The top of a warehouse robot's lift, on which carts of up to 300 kg are picked up and set down all day, 200 a year. It rests on two lengthwise rails, 40 mm wide, whose centre lines lie 182 mm either side of the middle. Each rail has M8 threads 90 and 265 mm either way from mid-length, and the 2 mm flange of a finger guard is clamped in between. It rises through an opening of 676 x 446 mm with 28 mm corner radii. Carts may come to rest anywhere on it, so nothing may stand proud.

A cart may bear anywhere, so I take all 2,940 N on a line midway between the rails. Over the 324 mm between their inner edges that is 238 N m; on 670 mm of 8 mm plate it gives 33 MPa and about 1 mm of sag. That suits 6061-T6, and the plate needs no ribs.

The 8 mm also takes the screws. A countersink for M8 goes about 4.5 mm deep and leaves 3.5 mm of land under the head, so all eight heads lie flush.

The outline is 670 x 440 mm with 25 mm corners, an even 3 mm inside the opening. It is laser cut flat, countersunk in a jig so that the holes match the rails, and powder coated.

The part in OpenSCAD (millimetres):

```openscad
// Deck plate.

$fn = 96;

DECK_L = 670;
DECK_W = 440;
DECK_R = 25;
DECK_T = 8;
RAIL_Y = 182;
DECK_SCREW_X = [-265, -90, 90, 265];
CLEAR = [[3, 3.4], [4, 4.5], [5, 5.5], [6, 6.6], [8, 9], [10, 11]];
BOTH = [1, -1];
eps = 0.01;

// Clearance hole for an ISO 10642 screw, down from its head face at z = 0.
module countersunk(d, depth) {
    r = lookup(d, CLEAR) / 2;
    head_r = 1.12 * d;
    rotate_extrude()
        polygon([
            [0, -depth - eps],
            [r, -depth - eps],
            [r, r - head_r],
            [head_r + eps, eps],
            [0, eps]
        ]);
}

module flat_plate(length, height, t, radius) {
    linear_extrude(t)
        offset(r = radius)
            square([length - 2 * radius, height - 2 * radius], center = true);
}

difference() {
    flat_plate(DECK_L, DECK_W, DECK_T, DECK_R);
    for (x = DECK_SCREW_X, s = BOTH)
        translate([x, s * RAIL_Y, DECK_T])
            countersunk(8, DECK_T);
}
```
